We need a ring that fastens a fibre cable's aramid yarn and jacket to a brass anchor by one crimp. The anchor ends in a spigot 3.4 mm in diameter and 4 mm long, with two shallow grooves; its root, against a flange, is y 0. The yarn is laid over the spigot, and the 3 mm jacket follows straight behind it.

A rubber boot slides over the finished crimp. Its bore is 4.3 mm at y 3.4, 4.1 mm at y 4.1 and 3.6 mm at y 5.2, then narrows very slowly. The cable may be pulled with 90 N. The spigot is hollow with fibres inside, so the crimp must not need great force. Every cable has two; make that 100,000 a year.

A crimp wants metal that yields easily and stays where it is put, so I use soft copper. The ring is simply cut from tube with a 0.3 mm wall, 8 mm long, then tumbled to take off the burrs.

Crimped, it has two diameters. The first 4 mm has to trap the yarn against the grooves. Closed to the spigot's own 3.4 mm, it would leave the yarn no room, so its bore is 3.5 mm. That leaves 0.05 mm all round, or 0.54 mm² for the pressed yarn; at some 2,800 MPa, aramid filling only half of it would bear 750 N. A 1 mm cone leads down to a 2.8 mm bore, which squeezes the 3 mm jacket by 0.2 mm over the last 3 mm. The outside is 4.1 and 3.4 mm, inside the boot's bore all along, though only just at y 4, where the bore is 4.12 mm. The thin wall keeps the crimping force low over the hollow spigot. The grip at 90 N has to be proved by pull tests.

The model, in FreeCAD:

```python
"""Crimp ring. As crimped: wide on the spigot, necked down on the jacket."""

import FreeCAD as App
import Part
from FreeCAD import Vector

SPIGOT_D = 3.4
SPIGOT_L = 4
YARN = 0.05  # room for the pressed yarn, all round the spigot
CRIMP_L, CRIMP_WALL, CRIMP_BORE = 8, 0.3, 2.8

# A half section (radius, y), revolved about the cable's axis.
inside = [(SPIGOT_D / 2 + YARN, 0), (SPIGOT_D / 2 + YARN, SPIGOT_L), (CRIMP_BORE / 2, SPIGOT_L + 1), (CRIMP_BORE / 2, CRIMP_L)]
outside = [(r + CRIMP_WALL, y) for r, y in reversed(inside)]

section = Part.makePolygon([Vector(r, y, 0) for r, y in inside + outside + inside[:1]])
result = Part.Face(section).revolve(Vector(0, 0, 0), Vector(0, 1, 0), 360)
Part.show(result)
```
